Two ball bearings, 12 × 24 × 6 mm, share one straight bore of 24.02 mm in a robot's wrist. On the shaft, a collar 15 mm thick and 24 mm long separates their inner rings. I want the outer rings held apart in the same way. From the inner bearing's outward face as zero, the second bearing begins at 24 mm. The inner rings are about 16 mm across and must not be touched. A shim and a circlip beyond the second bearing close the stack, and the shim is picked to take out the bearings' end play. The axial force of a small mitre gear goes from the collar through the second bearing and the shim to the circlip, and not through this part. It runs in grease, and shaft, bearings and this part slide into the bore together. There are two such shafts in each robot: 600 a year.

This is a plain ring, turned from steel tube. Nothing clamps it, so C45 is strong enough, and in grease it needs no coating.

The length matters most. If the ring were as long as the collar or longer, it would hold the outer rings apart, and the shim could not take out the play. A ring 0.04 mm shorter than the collar is still too long for the looser bearings. Normal ones of this size have 0.003 to 0.018 mm of radial play. Pressed onto the shaft 0.01 mm tight, as here, they keep up to 0.01 mm of it. That is about 0.07 mm endwise, and the outer rings must come together by as much to close it. Such a ring stops them up to 0.03 mm too early, and the shaft stays loose. So I make it 23.8 mm, 0.2 mm shorter than the collar, give or take 0.05 mm. The shim alone then sets the play: the thickest with which the circlip still goes in and the shaft turns freely. But the ring then lies loose, with 0.08 mm or more to spare, and misses the wish that it hold the outer rings apart: only the collar does so, through the balls. If the ring itself is to hold them, each one must instead be ground to its own two bearings, shorter than the collar by just the end play that they have on the shaft.

Outside it is 23.92 mm, 0.1 mm under the bore, so it slides in with the bearings and leaves the locating to them. Inside it is 20 mm: that clears the turning collar by 2.5 mm all round, and the wall of nearly 2 mm can touch the outer rings only.

CAD program (CadQuery, mm):

```python
"""Bearing spacer. z counts from the point where the axes of the mitre gears cross; the inner bearing's outward face, the brief's zero, lies at z = 34."""

import cadquery as cq

SLIDE = 0.02
MITRE_BACK = 25
BEARING_6901 = (12, 24, 6)
MITRE_BEARING = MITRE_BACK + 3
OUTER_BEARING = 58
BEARING_SEAT = (BEARING_6901[1] + SLIDE) / 2
BEARING_WIDE = BEARING_6901[2]

# between the outer rings; 0.2 shorter than the shaft's collar, so that the shim can take up all of the bearings' play
result = (
    cq.Workplane("XY", origin=(0, 0, MITRE_BEARING + BEARING_WIDE))
    .circle(BEARING_SEAT - 0.05)
    .circle(10)
    .extrude(OUTER_BEARING - 0.2 - (MITRE_BEARING + BEARING_WIDE))
)
```
